The platen of a 400 mm rotary table is centred by a nitrided spindle, 99.98 mm in diameter, and this is the bearing it turns in. Any sideways play goes straight into the indexing error, so we want 0.015 to 0.025 mm on diameter.

The iron head has a 110 H7 bore, 92 mm long. Working down from its top face, a 5 mm oil way breaks into the bore's side at 35 mm. At 92 mm the head's lower face carries a thrust ring, which must run on the iron and needs a share of the same oil. The head tilts from level to upright, and one known side of the bore is then uppermost.

Side load is at most 4 kN: 2.5 kN of cutting, 60 kg of work, and the platen itself. Rotation is by hand, a few degrees a second. Oil comes from a gun once a shift. We make 40 tables a year.

With only 0.02 mm of play allowed, the bore has to be finished in place. The bush is 110.08 mm outside, 0.03 to 0.10 mm tight in the head, and pressing it in closes the bore by an amount nobody can predict. So it is turned from CuSn12 tube, pressed in, then honed to its own measured spindle. The two stay a pair.

It is 88 mm long. It starts 1 mm below the head's top face and ends 3 mm above the lower one, which leaves the thrust ring on iron and makes a small space for oil. At 4 kN the pressure is about 0.5 N/mm².

An outer groove, 34 mm from the top, catches the oil way and leads oil round to a 5 mm hole. That hole is on the side that is uppermost when the head stands upright, so oil runs down onto the journal, where an inner groove spreads it. A channel 4 mm wide runs down the outside to the thrust ring.

CAD program (build123d, mm):

```python
"""Spindle bush. Pressed into the head, then honed to its spindle. Grooves lead the oil round it, in to the journal and down to the thrust ring.

z = 0 is the bush's upper end, 1 mm below the head's top face, and z runs up. HUB_TOP and BUSH_OIL_Z are heights in the head, from a level 30 mm below that face."""

import math
from build123d import *

PRESS = 0.04  # interference per side, on the bush's outside
LEAD_IN = 2
HUB_TOP = 30
BUSH_OIL_Z = -5
BUSH_OIL_D = 5
OIL_WAY_D = 4
SPINDLE_D = 100
BUSH_OD, BUSH_L = 110, 88
BUSH_TOP = HUB_TOP - 1
BUSH_GROOVE_W, BUSH_GROOVE_DEPTH, BUSH_GROOVE_FLANK, BUSH_CHANNEL_DEPTH = 8, 0.8, 3, 1.2
DOWN = (Align.CENTER, Align.CENTER, Align.MAX)
X = Vector(1, 0, 0)
Z = Vector(0, 0, 1)


def facing(origin, z, x=None):
    """A place whose z points along z."""
    return Plane(origin, x_dir=x, z_dir=z).location


def radial(r, angle, z):
    """A place on a round face, looking outward."""
    return Rot(0, 0, angle) * facing((r, 0, z), X, Z)


BUSH_OIL = radial(BUSH_OD / 2 + PRESS, 270, BUSH_OIL_Z - BUSH_TOP)  # uppermost when the head is tilted


def turn(*corners, mode=Mode.ADD):
    """Revolves a section of (radius, z) or (radius, z, corner radius) about z."""
    revolve(Plane.XZ * outline(*corners), Axis.Z, mode=mode)


def outline(*corners):
    """A face through (u, v) or (u, v, corner radius)."""
    with BuildSketch(mode=Mode.PRIVATE) as sketch:
        with BuildLine():
            Polyline([c[:2] for c in corners], close=True)
        make_face()
        for c in corners:
            if len(c) == 3:
                fillet(sketch.vertices().sort_by_distance((*c[:2], 0))[0], c[2])
    return sketch.sketch


def ring(outer, inner, z0, z1, edge=0.5):
    """A turned ring or, with no bore, a rod; its outer edges are broken."""
    r = outer / 2
    turn((inner / 2, z0), (r - edge, z0), (r, z0 + edge), (r, z1 - edge), (r - edge, z1), (inner / 2, z1))


def drill(places, d, depth, above=0):
    """Holes that run down the z of each place, from above over it."""
    with Locations(*[place * Pos(0, 0, above) for place in places]):
        Cylinder(d / 2, depth + above, align=DOWN, mode=Mode.SUBTRACT)


def lead_in(place, d, length=LEAD_IN, angle=30):
    """A chamfer at a bore's mouth."""
    with Locations(place):
        Cone(d / 2, d / 2 + length * math.tan(math.radians(angle)), length, align=DOWN, mode=Mode.SUBTRACT)


low, high = (BUSH_OIL.position.Z + side * BUSH_GROOVE_W / 2 for side in (-1, 1))
with BuildPart() as bush:
    ring(BUSH_OD + 2 * PRESS, SPINDLE_D, -BUSH_L, 0, 1)
    lead_in(Pos(), SPINDLE_D)
    for r, depth in ((SPINDLE_D / 2, BUSH_GROOVE_DEPTH), (BUSH_OD / 2, -BUSH_GROOVE_DEPTH)):
        turn((r - depth, low - BUSH_GROOVE_FLANK), (r + depth, low), (r + depth, high), (r - depth, high + BUSH_GROOVE_FLANK), mode=Mode.SUBTRACT)
    drill([BUSH_OIL], BUSH_OIL_D, BUSH_OD / 2)
    with Locations(BUSH_OIL):
        Box(BUSH_L, OIL_WAY_D, 2 * BUSH_CHANNEL_DEPTH, align=(Align.MAX, Align.CENTER, Align.CENTER), mode=Mode.SUBTRACT)

result = bush.part
```
